Each gripper finger has a link between its driven crank and its fingertip; we need 400 a year.

Put the origin at the knuckle, where a Ø5 pin fixed in the crank's fork crosses a 28.4 mm gap. Seen from there, the crank runs back to its shaft. A bridge joins the fork's cheeks from 9.5 to 18 mm along the crank, with its faces 6 mm either side of the crank's centre line. The fingertip, 18 mm thick, turns on a second Ø5 pin 42.4 mm from the knuckle, 94.9° from the crank.

In that position the link must rest on the bridge, so that the gripping faces stay parallel. With long fingers two M4 screws, coming through the bridge 13.8 mm from the knuckle and 17.5 mm apart, lock it there. A knock on the finger pulls 2.7 kN on each. With short fingers they come out, and the link may lift off by 18° against a small torsion spring, 7.7 mm across and 5.2 wide, round the knuckle pin; then it must stop.

The 2.7 kN on each lock screw decides the material. The threads are cut straight into the link, so I take 7075-T6, milled and reamed.

The body is a 12 mm wide bar, 28 mm thick, which fills the crank's fork with 0.2 mm a side. At the knuckle a toe reaches back 18 mm over the bridge and lies flat on it: the rest that keeps the faces parallel. It is 8 mm high at its tip and 14 at its root, so each M4 has at least 8 mm of thread.

On the other side of the crank's centre line a short heel reaches 11 mm from the knuckle. After 18° it meets the end of the bridge and stops the curl.

The knuckle bore is 7 mm for pressed-in bushes. The far end is a fork with an 18.4 mm gap, and its holes are 4.97 mm, so they grip the fingertip's pin. A 7 mm slot at the knuckle makes room for the spring.

CAD program (build123d, mm):

```python
"""Coupler. Its toe lies on the crank's bridge while the pads are parallel; its heel ends the curl."""

import math
from build123d import *

HEAD_T = 28
CRANK_AT = Vector(26, 66)
KNUCKLE_AT = Vector(61, 64)
LINK_REACH = Vector(41, 40)
OUTER_END = CRANK_AT + LINK_REACH
CURL = 18
LINK_W = 12
SIDE_PLAY = 0.2
TIP_T = 18
PIN_D = 5
BUSH_D = 7
PIN_HOLE = PIN_D - 0.03  # the pivot pins are h6: tight in the links' cheeks, free in their bushes
BRIDGE_GAP = 9.5
HEEL = 11
TOE = 18
TOE_H = (8, 14)
SPRING_SLOT = (8, 7)
LOCK_ALONG = -13.8
LOCK_SPAN = 17.5
LOCK_THREAD = 4
DOWN = (Align.CENTER, Align.CENTER, Align.MAX)
CUT = Mode.SUBTRACT


def polar(radius, degrees):
    return radius * math.cos(math.radians(degrees)), radius * math.sin(math.radians(degrees))


def heading(vector):
    return math.degrees(math.atan2(vector.Y, vector.X))


def facing(point, normal, x_dir=None):
    """A place on a face: its z points out of the material."""
    return Location(Plane(point, x_dir=x_dir, z_dir=normal))


def outline(points, plane=Plane.XY):
    """A polygon of (x, y) or (x, y, corner radius)."""
    with BuildSketch(plane) as sketch:
        Polygon(*[p[:2] for p in points], align=None)
        for p in points:
            if len(p) > 2:
                fillet(sketch.vertices().sort_by_distance((*p[:2], 0))[0], p[2])
    return sketch.sketch


def block(x, y, z, mode=Mode.ADD):
    """A box between two values of each of x, y and z."""
    with Locations(Pos(sum(x) / 2, sum(y) / 2, sum(z) / 2)):
        Box(abs(x[1] - x[0]), abs(y[1] - y[0]), abs(z[1] - z[0]), mode=mode)


def about(width, middle=0.0):
    return middle - width / 2, middle + width / 2


def drill(places, d, depth):
    with Locations(*places):
        Cylinder(d / 2, depth, align=DOWN, mode=CUT)


CRANK, COUPLER = KNUCKLE_AT - CRANK_AT, OUTER_END - KNUCKLE_AT
KNEE = heading(COUPLER) - heading(CRANK)


def link_outline(length):
    with BuildSketch() as sketch:
        SlotCenterPoint((length / 2, 0), (0, 0), LINK_W)
    return sketch.sketch


LOCK_SEATS = [facing((LOCK_ALONG, -LINK_W / 2, z), (0, -1, 0)) for z in about(LOCK_SPAN)]  # under the crank's bridge, seen from the knuckle
LOCK_HOLES = [Rot(0, 0, -KNEE) * seat * Pos(0, 0, -LINK_W) for seat in LOCK_SEATS]

r, heel = LINK_W / 2, 180 + math.degrees(math.acos(BRIDGE_GAP / HEEL)) + CURL - KNEE
tangent = math.degrees(math.acos(r / HEEL))
with BuildPart() as coupler:
    with BuildSketch() as side:
        add(link_outline(COUPLER.length))
        add(outline([(0, r), (-TOE, r), (-TOE, r + TOE_H[0]), (0, r + TOE_H[1])]).rotate(Axis.Z, -KNEE))
        fillet([v for v in side.vertices() if abs(v.Y - r) < 0.01 and 1 < v.X < COUPLER.length - 1], 3.3)
        add(outline([(0, 0), polar(r, heel - tangent), polar(HEEL, heel), polar(r, heel + tangent)]))
    extrude(amount=HEAD_T / 2, both=True)
    block((-2 * LINK_W, SPRING_SLOT[0]), about(4 * LINK_W), about(SPRING_SLOT[1]), CUT)
    block((COUPLER.length - 13, COUPLER.length + LINK_W), about(2 * LINK_W), about(TIP_T + 2 * SIDE_PLAY), CUT)
    drill([Pos(0, 0, HEAD_T / 2)], BUSH_D, HEAD_T)
    drill([Pos(COUPLER.length, 0, HEAD_T / 2)], PIN_HOLE, HEAD_T)
    drill(LOCK_HOLES, LOCK_THREAD, TOE_H[1])

result = coupler.part
```
